Job: push a floor robot's front bumper forward again after each bump, about 300,000 times in its life.

Datum is the floor under the robot's centre, with y rearward and z up, in mm. The bumper's inner face has radius 161.8 at z 23 to 30. It moves back 4, and up to 2.8 sideways on the way. Keep within 65 either side of the middle, where nothing hangs inside it. The chassis's nose wall has an outer radius of 149.4 and ends at z 35. Just behind it two bosses of the same height, with pilots for 2.2 screws, stand at x ±5.5, y -141. A shelf at z 22.8 lies underneath.

At 4 back the force may be 3 N at most. The bumper's friction is about 0.5 N, and it must return to within 2 of its rest position. One per robot, 300,000 robots a year.

Two long arms from one middle tab push evenly on both sides, and strip steel does this in a single stamped piece. I use 301 stainless spring strip, 0.4 mm thick and 6.8 mm wide.

The tab bends over the nose wall onto the two bosses. Each arm reaches 41.7 mm from the tab's edge to a rounded knee, which slides on the bumper as it shifts sideways; the tip curls away by 50 degrees so that it can't dig in.

One arm has 3EI/L³ = 0.29 N/mm, so both give 2.3 N at 4 mm. The stress at the root is about 270 MPa, low for hard 301 over many bumps.

At rest the knees only just meet the bumper. Friction of 0.5 N can therefore leave it 0.5/0.58 = 0.9 mm short, inside the 2 mm allowed.

The strip runs from z 23.2 to 30, and clears the shelf by 0.4 mm.

CAD program (CadQuery, mm):

```python
"""Bumper spring. One leaf at the nose; both arms press the bumper forward"""

from math import cos, radians, sin, tan
import cadquery as cq

NOSE_Z = 35
CLEAR_S = 2.4
LEAF_T, LEAF_BEND_R, LEAF_Y, LEAF_Z = 0.4, 2.4, -151.4, (23.2, 30)
LEAF_ROOT, LEAF_ARM, LEAF_TIP, LEAF_SET, LEAF_TURN = 13, 38.2, 6, 3, 50
LEAF_TAB_W, LEAF_TAB_Y = 19, -137.5
LEAF_SCREWS = [(-5.5, -141), (5.5, -141)]
SIDE = "YZ"  # sketches in y and z; its normal points to the left


def polar(radius, angle, centre=(0, 0)):
    return centre[0] + radius * cos(radians(angle)), centre[1] + radius * sin(radians(angle))


def strip(workplane, points, thickness, bend_radius):
    """The edge view of bent strip, along its middle line."""
    sketch = None
    # up one side of the strip, and back along the other
    for path in (points, points[::-1]):
        path = [cq.Vector(*point) for point in path]
        ways = [(b - a).normalized() for a, b in zip(path, path[1:])]
        sides = [cq.Vector(-way.y, way.x) * (thickness / 2) for way in ways]
        first, last = path[0] + sides[0], path[-1] + sides[-1]
        sketch = sketch.lineTo(first.x, first.y) if sketch else workplane.moveTo(first.x, first.y)
        for i, corner in enumerate(path[1:-1]):
            setback = (bend_radius + thickness / 2) * tan(ways[i].getAngle(ways[i + 1]) / 2)
            start = corner - ways[i] * setback + sides[i]
            end = corner + ways[i + 1] * setback + sides[i + 1]
            sketch = sketch.lineTo(start.x, start.y).tangentArcPoint((end.x, end.y), relative=False)
        sketch = sketch.lineTo(last.x, last.y)
    return sketch.close()


knee = polar(LEAF_ARM, -LEAF_SET, (LEAF_ROOT, LEAF_Y))
arm = [(LEAF_ROOT, LEAF_Y), knee, polar(LEAF_TIP, LEAF_TURN - LEAF_SET, knee)]
level = NOSE_Z + LEAF_T / 2

leaf = strip(
    cq.Workplane("XY", origin=(0, 0, LEAF_Z[0])),
    [(-x, y) for x, y in arm[::-1]] + arm,
    LEAF_T,
    LEAF_BEND_R,
).extrude(LEAF_Z[1] - LEAF_Z[0])

tab = strip(
    cq.Workplane(SIDE),
    [(LEAF_Y, LEAF_Z[1] - 1), (LEAF_Y, level), (LEAF_TAB_Y, level)],
    LEAF_T,
    LEAF_BEND_R,
).extrude(LEAF_TAB_W / 2, both=True)

screws = (
    cq.Workplane("XY", origin=(0, 0, NOSE_Z - 1))
    .pushPoints(LEAF_SCREWS)
    .circle(CLEAR_S / 2)
    .extrude(2)
)

result = leaf.union(tab).cut(screws)
```
